- Two cross beams of a multirotor carry motors at their ends. This part joins the beams just inboard of the motors and keeps them parallel.
- Datum: mid-length, on the centre line.
- Beams: 50 mm wide, crossing beneath at ±850 mm. Clamps with an opening 30.4 mm wide and 30 mm high hold the part there, each with a 4.8 mm rivet from above.
- Middle: a square sleeve, 31 mm inside and 90 mm long, joins a slanting stay to the part. Two horizontal M5 bolts at ±30.5 mm pass through both, each inside an 8 mm spacer that stands on the far wall's inner face.
- Load: up to 35 N m of unbalanced motor torque, bending it in plan.
- Rotor vibration: 40 to 52 Hz in hover and above.
- Yearly need: 40, two for each aircraft.

Strength is not the difficulty: 35 N m on a 30 x 30 x 2 mm tube gives about 20 MPa. Vibration matters more. Over a free span of 1,700 mm the tube's first bending lies between 31 Hz with hinged ends and 71 Hz with fixed ones, a range that includes the rotors' 40 to 52 Hz. The stay at mid-length halves the span in its own direction; sideways to it, the tie has to be tested.

The clamps and the sleeve both call for 30 mm square stock, here 6061-T6, sawn to 1,760 mm so that it passes each beam by 5 mm. At ±30.5 mm one side wall has 8.2 mm holes, which let the spacers in, and the other 5.5 mm holes, on whose rims they stand. The rivet holes at the ends go through the top wall only. All are drilled in a jig before painting.

The model, in FreeCAD:

```python
"""Outer tie."""

import FreeCAD as App
import Part
from FreeCAD import Vector

SIDES = (-1, 1)
X, Y, Z = Vector(1, 0, 0), Vector(0, 1, 0), Vector(0, 0, 1)
TIE, BRACE = 30, 25
TIE_TUBE = (TIE, TIE, 2, 2.5)
CLEAR = {3: 3.4, 4: 4.5, 5: 5.5, 6: 6.6, 8: 9}
RIVET_HOLE = 4.9
BEAM_Y = 850
TIE_L = 1760
PILLAR_HOLE = 8.2
CLEAT_BOLT = 18
CLEAT_Y = BRACE / 2 + CLEAT_BOLT


def one_wall(axis, d, *xs):
    """Holes in the one wall that faces along axis."""
    return [(axis, d, x) for x in xs]


def pillared(axis, *xs):
    """Bolt holes whose pillar goes in through the wall that faces along axis and stands on the other."""
    return one_wall(axis, PILLAR_HOLE, *xs) + one_wall(axis * -1, CLEAR[5], *xs)


def both(*xs):
    return [s * x for x in xs for s in SIDES]


def rounded_bar(length, w, h, r):
    """A bar along X, centred on the origin, with its long edges rounded."""
    bar = Part.makeBox(length, w, h, Vector(-length / 2, -w / 2, -h / 2))
    return bar.makeFillet(r, [e for e in bar.Edges if e.Length > max(w, h) + 1])


CLAMP_RIVETS = one_wall(Z, RIVET_HOLE, *both(BEAM_Y))
holes = CLAMP_RIVETS + pillared(Y, *both(CLEAT_Y))

w, h, wall, r = TIE_TUBE
outside = rounded_bar(TIE_L, w, h, r)
# the bore runs out past both ends
bore = rounded_bar(TIE_L + 20, w - 2 * wall, h - 2 * wall, r - wall)
piece = outside.cut(bore)

for axis, d, x in holes:
    # each drill starts 1 mm outside the tube and stops 1 mm inside the wall
    start = X * x + axis * (TIE / 2 + 1)
    piece = piece.cut(Part.makeCylinder(d / 2, wall + 2, start, axis * -1))

result = piece
Part.show(result)
```
